The robot's elbow has a service opening at its upper rear corner, through which a motor is changed. I need its lid.

The opening's face is flat and lies 69 mm from the elbow axis. Put the origin at the foot of that perpendicular, with x up the slope. The rim is rounded, about 140 mm long (x −61 to +80) and 100 mm wide, and the elbow's curved back should carry on over the lid. Its four M4 threads are at (−20, ±38) and (22, ±40). A rubber gasket, 1 mm when squeezed, lies between.

Inside, one lead bows up to 5 mm out of the opening. Outside, a crossbeam passes 38 mm above the face when the arm moves, so nothing may stand higher. At the end of its travel it is tilted by 9°, and only 27 mm above the face at x = 80; the lid must clear it there too.

Expect knocks and dust, no working load. The lid comes off with one hex key. 300 per year.

A doubly curved lid that continues a cast elbow is best cast as well, so it is sand-cast A356 with its crown up. It carries no load and stays as cast, without heat treatment. Only the rim face and the screw holes are machined.

The shell is 3.5 mm thick, enough to take knocks. It rises about 24 mm above its seat. With the gasket that is 25 mm above the elbow's face, so 13 mm remains where the crossbeam passes parallel to that face, and 9 mm at the end of its travel, where it comes closest. The bowed lead has ample room beneath.

Four 11 mm bosses inside run out into the side walls. Each screw head sits at the bottom of an 8 mm counterbore, on 5 mm of metal. The heads therefore clamp close to the gasket, whatever the slope of the outside. With socket heads, 4 mm high, the pair at x = 22 ends about flush, but at x = −20 the side falls away faster and the heads stand about 2.5 mm out of it, where they can snag. So all four screws must be M4 button heads, ISO 7380: they are 2.2 mm high and stay within the outline.

The rim is faced flat in one cut, which is what the rubber needs to seal.

CAD program (build123d, mm):

```python
"""Elbow cap. Its rim lies on z = 0, which is 1 mm above the elbow's face, by the squeezed gasket; x and y are the brief's."""

import functools
import math
from bisect import bisect
from itertools import accumulate
from typing import NamedTuple
from build123d import *

PITCH = {3: 0.5, 4: 0.7, 5: 0.8, 6: 1}
COUNTERSUNK_HEAD = 11.2  # ISO 10642 M5
CLEAR = {3: 3.4, 4: 4.5, 5: 5.5, 6: 6.6}
GASKET = 1
ELBOW_ROWS = [(-92, 0, 12, 5, 2.3), (-91, -10, 23, 14, 2.3), (-88, -20, 34, 23, 2.4), (-82, -33, 47, 33, 2.5), (-73, -46, 60, 42, 2.6), (-60, -58, 73, 50, 2.7), (-41, -68, 90, 55, 2.7),
              (-21, -72, 103, 57, 2.7), (2, -71, 106, 57, 2.7), (26, -61, 103, 57, 2.5), (48, -41, 102, 57, 2.3), (66, -18, 102, 57, 2.1), (80, -12, 102, 57, 2), (101, -12, 102, 57, 2)]
CAP_SLANT, CAP_DISTANCE, CAP_WALL, CAP_BOSS = 44, 69, 3.5, 11
CAP_SCREWS, CAP_SEAT = [(-20, 38), (-20, -38), (22, 40), (22, -40)], 5


class Holes(NamedTuple):
    """A pattern of holes. The face's z points out of the metal; a counterbore stands on the face."""
    face: Plane
    at: list
    d: float
    depth: float
    kind: str = "through"  # or "tap" (blind), "tap through", "ream" (blind), "countersunk"
    sink: tuple = ()  # counterbore: diameter, height

    def drilled(self):
        """Diameter and depth of the drill."""
        if self.kind.startswith("tap"):
            return self.d - PITCH[self.d], self.depth + 2.5 * PITCH[self.d] * (self.kind == "tap")
        return (self.d - 0.2, self.depth + 1) if self.kind == "ream" else (self.d, self.depth)


def facing(way, at, x=0, y=0):
    """The plane at that coordinate whose z is the way named; x and y move its origin along the other two axes."""
    sign, axis = (1 if way[0] == "+" else -1), way[1]
    origin = {"X": (at, x, y), "Y": (x, at, y), "Z": (x, y, at)}[axis]
    return Plane(origin, x_dir=(0, 1, 0) if axis == "X" else (1, 0, 0), z_dir=[sign * (axis == a) for a in "XYZ"])


def chamfered(points):
    """A closed outline of (r, z); a third number breaks that corner."""
    out = []
    for before, p, after in zip(points[-1:] + points[:-1], points, points[1:] + points[:1]):
        ends = (before, after) if len(p) > 2 else ()
        out += [tuple(v + (w - v) * p[2] / math.dist(p[:2], q[:2]) for v, w in zip(p[:2], q)) for q in ends] or [p]
    return out


def turned(points):
    """The outline (r, z) revolved about z."""
    with BuildPart() as piece:
        with BuildSketch(Plane.XZ):
            with BuildLine():
                Polyline(*chamfered(points), close=True)
            make_face()
        revolve(axis=Axis.Z)
    return piece.part


def pad(x0, x1, y0, y1, z0, z1, corner=0, plane=Plane.XY):
    """A block between these coordinates, its upright edges rounded."""
    with BuildPart() as block:
        with BuildSketch(plane.offset(min(z0, z1))):
            with Locations(((x0 + x1) / 2, (y0 + y1) / 2)):
                RectangleRounded(abs(x1 - x0), abs(y1 - y0), corner) if corner else Rectangle(abs(x1 - x0), abs(y1 - y0))
        extrude(amount=abs(z1 - z0))
    return block.part


def cut(*shapes):
    add(list(shapes), mode=Mode.SUBTRACT)


def drill(*patterns):
    """Takes the holes out of the piece that is being built."""
    tools = []
    for holes in patterns:
        r, (core, deep), top = holes.d / 2, holes.drilled(), holes.sink[1] if holes.sink else 0
        line = [(0, top), (holes.sink[0] / 2, top), (holes.sink[0] / 2, 0), (r, 0)] if holes.sink else [(0, 0), (r, 0)]
        if holes.kind == "countersunk":
            line = [(0, 0), (COUNTERSUNK_HEAD / 2, 0), (r, r - COUNTERSUNK_HEAD / 2)]
        line.append((r, -holes.depth))
        blind = holes.kind in ("tap", "ream")
        line += [(core / 2, -holes.depth), (core / 2, -deep), (0, -deep - 0.18 * core)] if blind else [(0, -holes.depth)]
        tool = turned(line)
        tools += [holes.face.location * Pos(*p) * tool for p in holes.at]
    cut(*tools)


def section(x, y0, y1, half, n):
    """A closed curve across X, y0 to y1 high and 2 x half wide; n = 2 is an ellipse, more is fuller."""
    turns = [k * math.tau / 720 for k in range(721)]
    full = lambda v: math.copysign(abs(v) ** (2 / n), v)
    fine = [Vector(x, (y0 + y1) / 2 - (y1 - y0) / 2 * full(math.cos(t)), half * full(math.sin(t))) for t in turns]
    run = [0, *accumulate((b - a).length for a, b in zip(fine, fine[1:]))]
    spots = [(bisect(run, s := run[-1] * k / 24) - 1, s) for k in range(24)]
    points = [fine[i] + (fine[i + 1] - fine[i]) * ((s - run[i]) / (run[i + 1] - run[i])) for i, s in spots]
    return Wire([Edge.make_spline(points, periodic=True, parameters=list(range(25)))])


def lofted(rows, wall=0.0, count=22):
    """A smooth solid through the rows, taken at even steps; with a wall, the room inside it."""
    if wall:
        near = [(rows[max(k - 1, 0)], rows[min(k + 1, len(rows) - 1)]) for k in range(len(rows))]
        inner = []
        for row, (a, b) in zip(rows, near):
            low, high, half = ((b[i] - a[i]) / (b[0] - a[0]) for i in (1, 2, 3))
            shift = wall * math.sin(math.atan(half))
            inner.append((row[0] + shift, row[1] + wall * math.hypot(1, low) + shift * low, row[2] - wall * math.hypot(1, high) + shift * high, row[3] - wall / math.hypot(1, half), row[4]))
        rows = inner
    steps = [math.hypot(b[0] - a[0], max(abs(v - u) for u, v in zip(a[1:4], b[1:4]))) for a, b in zip(rows, rows[1:])]
    rates = [[(v - u) / h for u, v in zip(a, b)] for a, b, h in zip(rows, rows[1:], steps)]
    slopes = [rates[0], *([2 * p * q / (p + q) if p * q > 0 else 0 for p, q in zip(a, b)] for a, b in zip(rates, rates[1:])), rates[-1]]
    wires = []
    for i in range(count):
        s, k = i * sum(steps) / (count - 1), 0
        while k < len(steps) - 1 and s > steps[k]:
            s, k = s - steps[k], k + 1
        t, h = s / steps[k], steps[k]
        wires.append(section(*[(1 + 2 * t) * (1 - t) ** 2 * a + t * (1 - t) ** 2 * h * p + t * t * (3 - 2 * t) * b + t * t * (t - 1) * h * q for a, b, p, q in zip(rows[k], rows[k + 1], slopes[k], slopes[k + 1])]))
    return Solid.make_loft(wires)


CAP_PLANE = Plane(Vector(0, CAP_DISTANCE).rotate(Axis.Z, CAP_SLANT), x_dir=Vector(1, 0).rotate(Axis.Z, CAP_SLANT), z_dir=Vector(0, 1).rotate(Axis.Z, CAP_SLANT))


def beyond_cap(height):
    return pad(-200, 200, -200, 200, height, 200, plane=CAP_PLANE)


@functools.cache
def elbow_body(wall=0):
    return lofted(ELBOW_ROWS, wall)


@functools.cache
def elbow_cap_skin():
    """In the cap's own coordinates: its seat lies on z = 0."""
    with BuildPart() as cap:
        add(elbow_body())
        add(beyond_cap(GASKET - 1.5), mode=Mode.INTERSECT)
    return cap.part.solid().transform_shape(CAP_PLANE.offset(GASKET).forward_transform)


def cap_bosses(low, high, plane):
    r = CAP_BOSS / 2
    return [pad(x - r, x + r, y - math.copysign(r, y), 2 * y, low, high, r - 0.5, plane) for x, y in CAP_SCREWS]


CAP_HOLES = {"screws": Holes(facing("+Z", CAP_SEAT), CAP_SCREWS, CLEAR[4], CAP_SEAT, sink=(8, 25))}


@functools.cache
def elbow_cap_room():
    with BuildPart() as room:
        add(elbow_body(CAP_WALL))
        add(beyond_cap(-5), mode=Mode.INTERSECT)
        cut(*cap_bosses(-20, 50, CAP_PLANE))
    return room.part.solid().transform_shape(CAP_PLANE.offset(GASKET).forward_transform)


with BuildPart() as cap:
    add(elbow_cap_skin())
    cut(elbow_cap_room(), pad(-200, 200, -200, 200, -10, 0))
    drill(*CAP_HOLES.values())

result = cap.part
```
